A 400 W servo motor drives a robot's forearm by a toothed belt. The motor must be movable by 4 mm along the belt to tension it. Design its mount.

Datum is the driven shaft's axis, x towards the motor. The motor's centre is at x = 77 mm. It hangs through a 66 mm square opening in the casting's floor. Two M5 threads stand in that floor at x = 58, 39 mm to each side. Walls bound the room above the floor: a circle of 64 mm radius about the datum and one of 44 mm about the motor's centre, joined by tangents. The motor has a 60 mm square flange, 7 mm thick, a 50 mm pilot, and four holes for M5 × 12 on a 70 mm circle. Peak belt pull is about 240 N. 300 a year.

Everything here lies in one plane, so a flat plate does the job: S235, laser-cut, tapped, tumbled and zinc plated.

It is 5 mm thick. That gives the motor's M5 screws six turns, and they end flush: 7 mm of flange plus 5 mm of plate makes 12. The screws come from behind through the flange, so no nut or head stands under the belt.

Two slots, 5.5 mm wide, let the plate slide ±2 mm over the fixed M5 threads. The motor has 3 mm to spare in its opening, so it never touches. The central hole is 50.4 mm and locates the pilot.

The outline follows the room. It is 94 mm wide at the slots and narrows towards the far end, where its corners stay within the 44 mm radius even with the motor drawn right back.

The model, in CadQuery:

```python
"""Roll motor plate. The origin is on the motor's axis, 77 mm from the driven shaft's; x points away from that shaft, and z = 0 lies on the casting's floor, with the belt above."""

import math
import cadquery as cq

CLEAR = {3: 3.4, 4: 4.5, 5: 5.5, 6: 6.6, 8: 9, 10: 11, 12: 13.5, 14: 15.5, 16: 18}


def polar(radius, angle, centre=(0, 0)):
    return centre[0] + radius * math.cos(math.radians(angle)), centre[1] + radius * math.sin(math.radians(angle))


def circle_of(diameter, count, start=0):
    return [polar(diameter / 2, start + 360 * k / count) for k in range(count)]


def arcs_of(corners):
    """Start, middle and end of each corner's arc. Corners are (x, y, radius) of their centres, anticlockwise."""
    normals = [math.degrees(math.atan2(b[1] - a[1], b[0] - a[0]) - math.acos((a[2] - b[2]) / math.dist(a[:2], b[:2])))
               for a, b in zip(corners, [*corners[1:], corners[0]])]
    arcs = []
    for k, (x, y, radius) in enumerate(corners):
        start = normals[k - 1]
        sweep = (normals[k] - start) % 360
        arcs.append([polar(radius, start + share * sweep, (x, y)) for share in (0, 0.5, 1)])
    return arcs


def outline(corners):
    """A closed wire of arcs joined by their tangents."""
    arcs = arcs_of(corners)
    wire = cq.Workplane("XY").moveTo(*arcs[-1][2])
    for start, middle, end in arcs:
        wire = wire.lineTo(*start).threePointArc(middle, end)
    return wire.close()


# roll servo
SERVO_PILOT = 50
SERVO_CIRCLE = 70
SERVO_SCREW = 5

# roll belt, HTD 280-5M
BELT_PITCH = 5
BELT_TEETH = 56
MOTOR_TEETH = 20
DRIVEN_TEETH = 30


def belt_radius(teeth):
    return teeth * BELT_PITCH / (2 * math.pi)


def belt_span():
    free = BELT_PITCH * (BELT_TEETH - (MOTOR_TEETH + DRIVEN_TEETH) / 2)
    return (free + math.sqrt(free ** 2 - 8 * belt_radius(DRIVEN_TEETH - MOTOR_TEETH) ** 2)) / 4


ROLL_PLATE_TAPS = [(58, -39), (58, 39)]  # from the driven shaft
ROLL_PLATE_T = 5
BELT_TAKE_UP = 4  # travel in a motor plate's slots

screws = [(x - belt_span(), y) for x, y in ROLL_PLATE_TAPS]
corners = [(-28, -39, 8), (-13, -39, 8), (23, -23, 9), (23, 23, 9), (-13, 39, 8), (-28, 39, 8)]

result = (
    outline(corners)
    .extrude(ROLL_PLATE_T)
    # motor pilot
    .pushPoints([(0, 0)])
    .circle((SERVO_PILOT + 0.4) / 2)
    .cutThruAll()
    # slots for the belt's take-up
    .pushPoints(screws)
    .slot2D(BELT_TAKE_UP + CLEAR[5], CLEAR[5])
    .cutThruAll()
    # tapped holes for the motor, threaded right through
    .pushPoints(circle_of(SERVO_CIRCLE, 4, 45))
    .circle(SERVO_SCREW / 2)
    .cutThruAll()
)
```
